Inside the first joint of a robot arm, a 28 mm bundle of cables twists by up to 185° each way and rubs on whatever surrounds it. Design the part that protects it in a fixed upright steel pipe, 90 mm outside, 80 mm in the bore and 254 mm long, below which the bore runs on for 9 mm through a rough cast opening, also 80 mm across. The bundle is fed through with M40 plugs on its ends, a lip seal for a 90 mm shaft is slid down over the pipe's top after this part is in, the hall reaches 45 °C, and 1,500 are wanted yearly.

Cables that twist for years need a smooth, slippery wall and no edges. Acetal gives that without grease, and at 1,500 a year it is turned from tube.

The liner is 276 mm long. It starts 16 mm below the pipe, so it covers the cast opening and ends 7 mm past its edge. At the top a 6 mm collar rests on the pipe's end and covers the steel rim. The collar is 88 mm across, less than the pipe's 90, so the seal slides over it.

Only the top 40 mm is a press fit, at 80.06 mm. Below that the outside drops to 77 mm, which makes it easy to insert and leaves the plastic free to lengthen downward as it warms. The press fit holds the liner only at first. Between 20 and 45 °C acetal outgrows the steel by 0.2 mm across and creeps under the squeeze; when it cools it shrinks by as much, which is more than the 0.06 mm it began with. The liner can then turn in the pipe, which does no harm: the collar carries it, and as the bundle twists but hardly travels, the liner's 0.35 kg keeps it down. The 70 mm bore passes the M40 plugs and leaves a wall of 3.5 mm over most of the length. Its two mouths are rounded to a radius of 2 mm, because 0.5 mm chamfers like those on the outside would leave corners that can rub the cables. At the foot, the round and the outer chamfer leave 1 mm of the wall's end flat.

The part in FreeCAD (millimetres):

```python
"""Pipe liner. It stands on z = 0, 16 mm below the pipe's foot; PIPE_TOP and LINER_FOOT are heights above the robot's floor."""

import FreeCAD as App
import Part
from FreeCAD import Vector

LEAD = 0.5                                      # lead-in chamfers
PIPE_D = 90
PIPE_BORE = 80
PIPE_TOP = 430
PIPE_PRESS = 0.06
LINER_FOOT, LINER_BORE, LINER_COLLAR = 160, 70, 6
LINER_MOUTH_R = 2                               # at both ends of the bore, so that no corner rubs the cables


def spun(profile):
    """A profile (r, z) revolved about z."""
    points = [Vector(r, 0, z) for r, z in profile]
    face = Part.Face(Part.makePolygon(points + points[:1]))
    return face.revolve(Vector(0, 0, 0), Vector(0, 0, 1), 360)


def contour(steps):
    """The points (r, z) of turned steps (diameter, up to z), with every outer corner chamfered."""
    points = []
    for k, (d, end) in enumerate(steps):
        r, start = d / 2, steps[k - 1][1] if k else 0
        proud = lambda j: not 0 <= j < len(steps) or d - steps[j][0] > 2 * LEAD
        points += [(r - LEAD, start), (r, start + LEAD)] if proud(k - 1) else [(r, start)]
        points += [(r, end - LEAD), (r - LEAD, end)] if proud(k + 1) else [(r, end)]
    return points


LINER_LENGTH = PIPE_TOP + LINER_COLLAR - LINER_FOOT
LINER = [(PIPE_BORE - 3, LINER_LENGTH - 46), (PIPE_BORE + PIPE_PRESS, LINER_LENGTH - LINER_COLLAR), (PIPE_D - 2, LINER_LENGTH)]

liner = spun(contour(LINER) + [(LINER_BORE / 2, LINER_LENGTH), (LINER_BORE / 2, 0)])
mouths = [e for e in liner.Edges
          if isinstance(e.Curve, Part.Circle) and abs(e.Curve.Radius - LINER_BORE / 2) < 0.01]     # the bore's two mouths
liner = liner.makeFillet(LINER_MOUTH_R, mouths)

result = liner
Part.show(result)
```
